A servo motor drives a ball screw by toothed belt. It stands on a plate that slides on the belt housing's roof to tension the belt: 3 mm outward from nominal, and 11 mm inward to free it. Please design the plate.

Datum: the motor's nominal axis on the roof, +y toward the screw. The motor has a 110 mm square flange, a pilot 95 × 5 and four M8 screws on a 130 circle, reaching 11 below the flange. A 34 mm pulley hub passes down through the plate. The roof has M6 threads at x = ±36, y = −64 and +73, and an O-ring about 87 across round the axis, which the plate must cover when tensioned. Two M6 jack screws at x = ±55, 7.5 above the roof, push toward −y. Their lugs begin at y = 96.

The belt pulls with 400 N at rest; the motor weighs 10 kg and peaks at 24 N m. 180 a year.

Thickness follows from the motor screws: they reach 11 mm down, so the plate is 12 mm thick, with M8 threads right through. It is milled from 6061. A recess 6 mm deep centres the motor and leaves 6 mm of floor round a 44 mm hole, which clears the pulley hub by 5 mm.

The plate is 120 mm wide and runs from y = −70 to +80. Slid in by 11 mm, its edge stands at 91, still short of the lugs. Four slots, 6.6 mm wide, give the travel. They run out through the plate's ends, because at full slack the outer screws lie beyond the edge. Their closed ends stay at least 58 mm from the O-ring's centre, well outside the ring.

The jack screws bear on the inner edge near its corners. Those corners are rounded by only 2 mm, so the screws meet a flat face; the outer ones have 8 mm.

CAD program (build123d, mm):

```python
"""Motor plate."""

import math
from build123d import *

CLEAR = {3: 3.4, 4: 4.5, 5: 5.5, 6: 6.6, 8: 9, 10: 11, 12: 13.5}
LEAD_IN = 0.8  # chamfer at the mouth of the motor's recess
BELT_TAKE_UP, BELT_SLACKEN = 3, 11  # the motor slides out to tension the belt, and in to free it
HUB_PASSAGE = 44
TENSION_X = 36
TENSION_ROWS = (-64, 73)
MOTOR_PLATE_W, MOTOR_PLATE_OUT, MOTOR_PLATE_IN, MOTOR_PLATE_T, MOTOR_PLATE_R = 120, 70, 80, 12, 8
JACK_CORNER_R = 2
MOTOR_PILOT_D, MOTOR_PILOT_H, MOTOR_CIRCLE = 95, 5, 130
DOWN = (Align.CENTER, Align.CENTER, Align.MAX)


def grid(w, l, y=0):
    return [(sx * w / 2, y + sy * l / 2) for sx, sy in ((1, 1), (-1, 1), (-1, -1), (1, -1))]


MOTOR_HOLES = grid(MOTOR_CIRCLE / math.sqrt(2), MOTOR_CIRCLE / math.sqrt(2))


def bore(d, depth, lead=0):
    Cylinder(d / 2, depth, align=DOWN, mode=Mode.SUBTRACT)
    if lead:
        Cone(d / 2, d / 2 + lead, lead, align=DOWN, mode=Mode.SUBTRACT)


def top(z, points=((0, 0),)):
    return Locations(*[Pos(x, y, z) for x, y in points])


MOTOR_SLOT_L = 2 * (BELT_TAKE_UP + BELT_SLACKEN) + CLEAR[6]  # each runs out through the plate's end
MOTOR_SLOTS = [(s * TENSION_X, y) for y in (TENSION_ROWS[0] - BELT_SLACKEN, TENSION_ROWS[1] + BELT_TAKE_UP) for s in (-1, 1)]

with BuildPart() as plate:
    with BuildSketch() as plan:
        with Locations((0, -MOTOR_PLATE_OUT)):
            Rectangle(MOTOR_PLATE_W, MOTOR_PLATE_OUT + MOTOR_PLATE_IN, align=(Align.CENTER, Align.MIN))
        fillet(plan.vertices().group_by(Axis.Y)[0], MOTOR_PLATE_R)
        fillet(plan.vertices().group_by(Axis.Y)[-1], JACK_CORNER_R)
        with Locations(*MOTOR_SLOTS):
            SlotOverall(MOTOR_SLOT_L, CLEAR[6], rotation=90, mode=Mode.SUBTRACT)
    extrude(amount=MOTOR_PLATE_T)
    with top(MOTOR_PLATE_T):
        bore(MOTOR_PILOT_D, MOTOR_PILOT_H + 1, LEAD_IN)
        bore(HUB_PASSAGE, MOTOR_PLATE_T)
    with top(MOTOR_PLATE_T, MOTOR_HOLES):
        bore(8, MOTOR_PLATE_T)

result = plate.part
```
